Seesaw boom for a small magnet crane. All positions are from its pivot axis.

- Pivot: a 4 mm pin, level and across the boom, with 6.3 mm between its flange and washer.
- 152 mm ahead: the magnet's rod hangs from a fork that is 6.5 mm wide inside, on a bush of 3.4 mm diameter.
- 147 mm behind: a 1.2 mm cord pulls down.
- 136 mm behind: a stud with a 2.95 mm shank stands on top; the cord is made fast to it.
- About 66 mm behind: a counterweight nut with an 11.8 mm bore. It is slid on from the tail and moved to trim the balance.

The lift has only 0.17 N, so the boom must be light and run freely. A hand can push its tail sideways with 8 N before the vehicle moves. Yearly need: 120.

Fork, pin and nut all accept one plain section, so the boom is a length of solid PVC strip, 6 mm wide, 9 mm high and 317.5 mm long. It weighs about 24 g. Self-coloured strip needs no finish, only sawing and drilling in a jig.

The 6 mm width leaves 0.3 mm of play at the pivot and 0.5 mm in the fork. Across its rounded corners the section measures 10.4 mm, so the nut slides on.

Two holes run across: 4.1 mm at the pivot and 3.5 mm at the fork. Two run down: 3 mm for the stud and 1.6 mm for the cord. The ends stand 6.5 mm beyond the fork's hole and 12 mm beyond the cord's.

The sideways push is the tight case. If the drilled section at the pivot took all of it, 8 x 159 / 29.4 = 43 MPa, against about 50 MPa at yield.

The model, in CadQuery:

```python
"""Boom."""

import cadquery as cq

pin_hole = 4.1
cord_hole = 1.6
bar_h = 9
bar_w = 6
bar_r = 0.5
front_arm = 152
cord_arm = 147
stud_arm = 136
overhang = 6.5
tail_arm = 159
stud_hole = 3
tip_hole = 3.5

boom = (
    cq.Workplane("YZ", origin=(-front_arm - overhang, 0, 0))
    .rect(bar_w, bar_h)
    .extrude(overhang + front_arm + tail_arm)
    .edges("|X")
    .fillet(bar_r)
)

for x, d in (-front_arm, tip_hole), (0, pin_hole):
    boom = boom.cut(cq.Workplane("XZ").center(x, 0).circle(d / 2).extrude(bar_w, both=True))

for x, d in (stud_arm, stud_hole), (cord_arm, cord_hole):
    boom = boom.cut(cq.Workplane("XY").center(x, 0).circle(d / 2).extrude(bar_h, both=True))

result = boom
```
